Please design the piece that closes the top of our height gauge's column and covers its machined end. Take the middle of the column's top shoulder as datum: X to the right, Y to the rear, Z up.

The column is 35 mm wide (X) and 15 mm deep (Y). A tenon of 20 × 10.4 mm rises 7.5 mm from the shoulder, with 4 mm root radii at its left and right. A groove 10.2 mm wide runs up the rear of column and tenon, with its floor at Y = 4.5. An M3 thread enters that floor at Z = 3.8, and the fastener must go in from behind.

A lever sweeps past 26.5 mm to the right of the middle, so stay inside that. The cap carries no working load, but it gets knocks and oily hands. We need 4,000 a year.

This is a cover with no working load, so it is an ABS moulding, painted. It continues the column's 35 × 15 mm outline, which keeps it well clear of the lever, and rises to a shallow dome 12 mm high.

The walls are 2 mm thick. That leaves a hollow of 31 × 11 mm at the mouth, which passes over the 10.4 mm tenon with 0.3 mm at front and back there, and 0.1 mm at the tenon's top. The rim rests on the column's shoulder.

A pad about 9.5 mm wide enters the rear groove and reaches to within 0.1 mm of its floor at Y = 4.5. The M3 screw therefore clamps solid plastic, 2.7 mm thick under the head, and does not pull a thin wall inwards.

The outside has 1.5° of draft towards the top. Only the screw hole and its shallow head seat lie across the mould's opening direction, and one slide forms both.

The model, in CadQuery:

```python
"""Top cap."""

import math

import cadquery as cq

COL_W = 35
COL_T = 15
RACK_W = 10
RACK_T = 3
CAP_H, CAP_EDGE, CAP_WALL = 12, 8.5, 2
CAP_SCREW_Z = 3.8
CAP_SEAT = 7.3


def cap_body(wall=0):
    outline = cq.Sketch().rect(COL_W - 2 * wall, COL_T - 2 * wall).vertices().fillet(0.8)
    dome = (
        cq.Workplane("XZ")
        .moveTo(-COL_W / 2, CAP_EDGE - wall)
        .threePointArc((0, CAP_H - wall), (COL_W / 2, CAP_EDGE - wall))
        .lineTo(COL_W, 0)
        .lineTo(-COL_W, 0)
        .close()
        .extrude(COL_T, both=True)
    )
    return (
        cq.Workplane("XY")
        .placeSketch(outline)
        .extrude(CAP_H + 1, taper=1.5)
        .intersect(dome)
        .faces(">Z")
        .edges()
        .fillet(0.5)
    )


def cap_room():
    width, depth = RACK_W - 0.4, COL_T / 2 + RACK_T
    draft = CAP_H * math.tan(math.radians(0.5))
    # pad that the screw clamps to the groove's floor
    pad = (
        cq.Workplane("XY", origin=(0, COL_T - depth / 2, CAP_H))
        .rect(width, depth)
        .workplane(offset=-CAP_H)
        .rect(width - 2 * draft, depth - 2 * draft)
        .loft(ruled=True)
    )
    return cap_body(CAP_WALL).cut(pad)


def cap_hole():
    plane = cq.Workplane("XZ", origin=(0, COL_T, CAP_SCREW_Z))
    shank = plane.circle(3.4 / 2).extrude(COL_T / 2 + RACK_T)
    head = plane.circle(6 / 2).extrude(COL_T - CAP_SEAT)
    return shank.union(head)


result = cap_body().cut(cap_room()).cut(cap_hole())
```
